- Role: joins a gearmotor and a wheel's bearing housing to the swinging steel arm that carries them, in a towing robot.
- Datum: the wheel's axis.
- Arm: a channel 104 mm wide inside, whose floor lies 49 mm below the axis. This part closes its outer end.
- Gearmotor, on the inboard face: 84 mm flange, 50 mm pilot standing out 3 mm.
- Bearing housing, on the outboard face: 86 mm flange, the same 50 mm pilot, also 3 mm.
- Four M6 screws on a 70 mm circle, at 45 degrees to the vertical, pass through housing and plate into the gearmotor.
- Load: 310 N up at the tyre, 51 mm outside the outboard face; in turns also 190 N sideways at the road, 90 mm below the datum; torque 15 N m, peak 28 N m.
- Open to spray. Four a year.

Both units must share one axis, or the shaft between them binds. One through bore of 50 mm locates both pilots. I make the plate 8 mm thick: the pilots take 3 mm from each side and 2 mm stays free between them.

It is laser-cut from S235, to suit the weld to the arm. The bore and the four 6.6 mm holes are machined in one set-up, because their position matters more than a laser edge allows. This is done after welding, whose heat would pull a finished bore out of round. A 0.5 mm chamfer at each mouth leads the pilots in. Arm and plate are then zinc-plated against the spray, with the bore still 50 mm over the zinc.

The plate is 104 mm wide, to fill the channel, and starts on its floor. Its lower corners are rounded to 6 mm and its upper ones to 44 mm; the top stands 46 mm above the axis, just over the flanges. In a turn the tyre gives 310 × 51 + 190 × 90 = 33 N m, or about 57 MPa across the bore.

The part in OpenSCAD (millimetres):

```openscad
// Motor plate. It is welded into the swing arm's outer end. Its origin is the wheel's axle, and y points up.

$fn = 192;
eps = 0.01;

EDGE = 0.5;  // lead-in chamfer at the bore's mouths
CLEAR_6 = 6.6;  // holes for screws
WHEEL_D = 180;
CHANNEL_T = 5;
CHANNEL_HALF = 52;
CHANNEL_Z = 36;
ARM_T = 8;
MOTOR_PLATE_TOP = 136;
PILOT_D = 50;
GEAR_PCD = 70;

AXLE_Z = WHEEL_D / 2;
TOP_R = 44;
BOTTOM_R = CHANNEL_T + 1;

module ring(pcd, count = 4, start = 45) {
    for (k = [0 : count - 1])
        rotate([0, 0, start + k * 360 / count])
            translate([pcd / 2, 0, 0])
                children();
}

module shape() {
    top = MOTOR_PLATE_TOP - AXLE_Z;
    bottom = CHANNEL_Z + CHANNEL_T - AXLE_Z;
    hull()
        for (side = [-1, 1]) {
            translate([side * (CHANNEL_HALF - TOP_R), top - TOP_R])
                circle(r = TOP_R);
            translate([side * (CHANNEL_HALF - BOTTOM_R), bottom + BOTTOM_R])
                circle(r = BOTTOM_R);
        }
}

module bore() {
    translate([0, 0, -eps])
        cylinder(d = PILOT_D, h = ARM_T + 2 * eps);
    translate([0, 0, -eps])
        cylinder(r1 = PILOT_D / 2 + EDGE + eps, r2 = PILOT_D / 2, h = EDGE + eps);
    translate([0, 0, ARM_T - EDGE])
        cylinder(r1 = PILOT_D / 2, r2 = PILOT_D / 2 + EDGE + eps, h = EDGE + eps);
}

module plate() {
    difference() {
        linear_extrude(height = ARM_T)
            shape();
        bore();
        ring(GEAR_PCD)
            translate([0, 0, -eps])
                cylinder(d = CLEAR_6, h = ARM_T + 2 * eps);
    }
}

plate();
```
